We need a cross member that ties the rear of a mower's frame together. The two frame walls stand 573.2 mm apart inside. Measure from their top edges, from the mid-plane, and forward from their rear ends.

- The cover frame's feet rest on top, and on the walls' top edges beside it. Each is held by M8 bolts 226 and 252 mm from the mid-plane, 60 mm forward. Their nuts are reached from behind.
- A switch panel lies on top, held by M6 screws from above at 80 mm each side, 38 mm forward. No spanner reaches their underside later. The switches hang behind the rail, 75 mm below the walls' top edges.
- A cable loom is tied underneath, 125 mm to the right and 66 mm forward.
- A deck at the same level ends 100 mm forward.

A cover post may bring 1,000 N down over a wall. A hand may push the switches forward with 300 N. It lives outdoors, in mud and rain. 300 a year.

The rail has to be a flat seat and a tie at once, so it is an angle: 3.42 mm S355 plate, laser cut and folded once, then welded between the walls and powder coated with the frame.

The top leg is 75 mm wide, from 20 to 95 mm ahead of the wall ends. That takes both bolt rows and stops 5 mm short of the deck. The other leg turns 42 mm down at the front edge. There it stiffens the seat and leaves the rear open for a spanner on the M8 nuts.

The 300 N push at mid-span gives 300 × 573 / 4 = 43 N m, which the 75 mm leg takes in its own plane at 13 MPa. As the switches hang 75 mm below, the push also twists the rail with 300 × 0.075 = 22.5 N m, half to each end. Over the angle's unfolded width of 111 mm that is 3 × 11,250 / (111 × 3.42²) = 26 MPa of shear. Together they come to √(13² + 3 × 26²) = 47 MPa, far below the steel's yield of 355 MPa. The post load goes almost straight into the wall.

The M8 holes are 9 mm. The switch panel's two are 8.7 mm, for clinch nuts that need no spanner below. A pair of 12 × 5 mm slots takes the cable tie.

The part in CadQuery (millimetres):

```python
"""Rear rail, in the machine's coordinates: x runs left from the mid-plane, y rearward and z up.

The frame walls end at y = 1880, and their top edges lie at z = 630.
"""

import cadquery as cq

WALL = 3.42
QUARTER = 6.35
BEND_R = {WALL: 4}
CLEAR = {3: 3.4, 4: 4.5, 5: 5.5, 6: 6.6, 8: 9, 10: 11, 12: 13.5, 14: 15, 16: 17.5}
CLINCH = {5: (6.4, 8.7, 2), 6: (8.7, 11, 4)}  # self-clinching nuts: hole, body, height
FRAME_X = 290
WALL_X = FRAME_X - WALL
SILL_Z = 400
DECK_Z = 630
REAR_RAIL_Y = (1785, 1860)
RAIL_TIE = (-125, 1814)
CAGE_X = 288
RAIL = [(636, SILL_Z + QUARTER), (636, 556), (1330, 836), (1820, 760), (1820, DECK_Z + QUARTER)]
FOOT_BOLTS = (-36, -62)  # inward from a post
SWITCH_BOLT_X = 80

front, rear = REAR_RAIL_Y

rail = (
    cq.Workplane("YZ")
    .polyline([
        (front, DECK_Z - 42),
        (front, DECK_Z),
        (rear, DECK_Z),
        (rear, DECK_Z - WALL),
        (front + WALL, DECK_Z - WALL),
        (front + WALL, DECK_Z - 42),
    ])
    .close()
    .extrude(WALL_X, both=True)
    .edges(cq.selectors.NearestToPointSelector((0, front, DECK_Z)))
    .fillet(BEND_R[WALL] + WALL)
    .edges(cq.selectors.NearestToPointSelector((0, front + WALL, DECK_Z - WALL)))
    .fillet(BEND_R[WALL])
)

rail = (
    rail.copyWorkplane(cq.Workplane("XY", origin=(0, 0, DECK_Z)))
    .pushPoints([(s * (CAGE_X + x), RAIL[-1][0]) for s in (-1, 1) for x in FOOT_BOLTS])
    .hole(CLEAR[8])
    .pushPoints([(s * SWITCH_BOLT_X, rear - 18) for s in (-1, 1)])
    .hole(CLINCH[6][0])
)

# A pair of slots for a cable tie round a loom
tie_x, tie_y = RAIL_TIE
rail = (
    rail.copyWorkplane(cq.Workplane("XY", origin=(0, 0, DECK_Z)))
    .pushPoints([(tie_x, tie_y - 6), (tie_x, tie_y + 6)])
    .slot2D(12, 5)
    .cutBlind(-WALL)
)

result = rail
```
